At each tip of a carbon crossbar on the rover's mast sits a satellite antenna. Design the seat that joins the two; we need two a year.

- The bar is a plain round tube, 16 mm outside and 14 mm inside, and must not be drilled. Its last 30 mm are free for this part.
- The antenna stands on a flat 2 mm metal plate. Two screws, 35 mm either side of the bar's axis and square to it, come down through both; 10 mm of each screw reaches below the plate.
- The plate must end up level, and no more than 15 mm above the bar's axis.

The antenna weighs 120 g. Count on jolts of 5 g, 40 °C and full sun. Once fitted, the seat stays on the bar for good.

A thin carbon tube that can't be drilled is best held by glue, so the seat is a sleeve: a 16.3 mm bore over the full 30 mm, which gives 16 × π × 30 = 1,500 mm² of bond. The antenna's 120 g at 5 g pulls with only 6 N. The glue also lets the team turn the seat level before it sets.

The top is a flat 80 × 30 mm between rounded ends, 12 mm above the axis, which leaves nearly 4 mm of wall over the tube. From its ends the underside slopes in to the sleeve. At the screws that leaves about 13.7 mm of depth, enough for their 10 mm, and saves plastic where nothing bears.

PETG suits two small pieces a year. The section is the same all along the bore, so the part prints standing on one end without support. The 3.4 mm holes take 4.2 mm tapping screws straight into the plastic.

The model, in CadQuery:

```python
"""Crossbar end. Slides over the crossbar along y."""

import cadquery as cq

BOTH = (-1, 1)
CROSSBAR_D = 16

GNSS_SEAT, GNSS_SCREWS_AT = CROSSBAR_D / 2 + 4, [(s * 35, 0) for s in BOTH]

end = (
    cq.Workplane("XZ")
    .polyline([(-42, GNSS_SEAT), (-42, 1), (-8, -GNSS_SEAT), (8, -GNSS_SEAT), (42, 1), (42, GNSS_SEAT)])
    .close()
    .extrude(15, both=True)
    .edges("|Y")
    .fillet(2)
    .faces("<Y")
    .workplane(origin=(0, 0, 0))
    .hole(2 * (CROSSBAR_D / 2 + 0.15))
    .faces(">Z")
    .workplane(origin=(0, 0, 0))
    .pushPoints(GNSS_SCREWS_AT)
    .hole(3.4)
)

result = end
```
